One turn of this shaft compresses a circuit breaker's closing spring through two cams, with up to 14 N m from a hand ratchet or a motor. From the middle plane between its bearings, the 16 mm bushes reach from 27 to 39 mm on both sides, and the cams, 6 mm thick and pressed on by hexagonal bores of 16.98 mm, are centred at ±19 mm; to the right follow two 4 mm ratchet wheels, starting at 39.2 and 63.3 mm, with 16 mm bores that have flats 13.1 mm apart, then the handle's plate from 67.5 to 70.5 mm, which swings freely on a 12.1 mm bore, and from 74.5 mm a motor coupling with an 8 mm slot, 10.3 mm deep. It is greased, must last 10,000 turns, and 3,000 are needed a year.

Most of this shaft's length is given by what sits on it. It starts as 17 mm hexagon bar in C45. Drawn to h11, the bar may be 0.11 mm under size and so 0.09 mm loose in the cams' bores, and nothing but this fit holds the cams endways. They must therefore be pressed on with retaining compound, on degreased steel. The hexagon is left between the bushes and holds both cams at the same angle without keys. On the thinnest bar each cam can turn 0.5° either way, so both are turned the same way, as far as they go, until the compound has set. Otherwise they could stand 1° apart, and one would take most of the load.

The hexagon is 53.6 mm long and ends 0.2 mm short of each bush. Its corners measure 19.6 mm, more than the 16 mm bores, so it also holds the shaft endways.

The rest is turned from the same bar: 15.96 mm journals, then 12 mm for the handle's plate, with a groove for a circlip behind it. Sizes fall towards the right, so wheels, handle and coupling slide on in turn. Two milled flats, 13 mm apart, drive the ratchet wheels.

The end is milled to a 7.9 mm tongue for the coupling. This is the weakest place: 14 N m twists it to about 90 MPa (14,000 / (0.22 x 11 x 7.9²)), which C45 carries without hardening. The shaft is blackened.

The model, in CadQuery:

```python
"""Charging shaft."""

import cadquery as cq

SIDES = (-1, 1)
PLATE_T = 3  # the plates that hold the bushes, and the handle's plate
MECH_X = 35  # from the middle plane to the inner faces of the bushes' plates
MECH_OUT = MECH_X + PLATE_T
CHARGE_D = 16
CHARGE_FLATS = 17
RATCHET_X, HANDLE_PLATE_X = (39.2, 63.3), 67.5
TONGUE_T = 8
TONGUE_L = 10
COUPLING_X = 74.5
RATCHET_FLATS = 13


def stepped(start, steps, lead=0.4):
    """A turned shaft from start: steps of (diameter, end), with a lead-in on both ends."""
    profile, at = [], start
    for d, end in steps:
        profile += [(at, d / 2), (end, d / 2)]
        at = end
    first, last = profile[0][1], profile[-1][1]
    points = [(start, 0), (start, first - lead), (start + lead, first), *profile[1:-1], (at - lead, last), (at, last - lead), (at, 0)]
    return cq.Workplane("XY").polyline(points).close().revolve(360, (0, 0, 0), (1, 0, 0))


def flats(start, end, v):
    """Cutters for a pair of flats, centred at v on both sides of the shaft."""
    return (
        cq.Workplane("YZ", origin=(start, 0, 0))
        .pushPoints([(side * v, 0) for side in SIDES])
        .rect(6, 20)
        .extrude(end - start)
    )


CIRCLIPS = {8: (7.6, 0.8), 10: (9.6, 1), 12: (11.5, 1), 14: (13.4, 1), 16: (15.2, 1), 20: (19, 1.2)}  # DIN 471: groove, thickness


def circlip_groove(start, d):
    groove, thick = CIRCLIPS[d]
    return cq.Workplane("YZ", origin=(start - 0.05, 0, 0)).circle(d).circle(groove / 2).extrude(thick + 0.1)


seat = HANDLE_PLATE_X - 0.1
hexagon = (
    cq.Workplane("YZ")
    .polygon(6, CHARGE_FLATS, circumscribed=True)
    .extrude(MECH_OUT - 11.2, both=True)
    .rotate((0, 0, 0), (1, 0, 0), 30)
)

result = (
    stepped(-MECH_OUT - 2, [(CHARGE_D - 0.04, seat), (12, COUPLING_X + TONGUE_L)])
    .union(hexagon)
    .cut(flats(RATCHET_X[0], seat, RATCHET_FLATS / 2 + 3.01))
    .cut(flats(COUPLING_X - 0.5, COUPLING_X + TONGUE_L, TONGUE_T / 2 + 2.95))  # tongue for the motor drive
    .cut(circlip_groove(HANDLE_PLATE_X + PLATE_T + 0.1, 12))
)
```
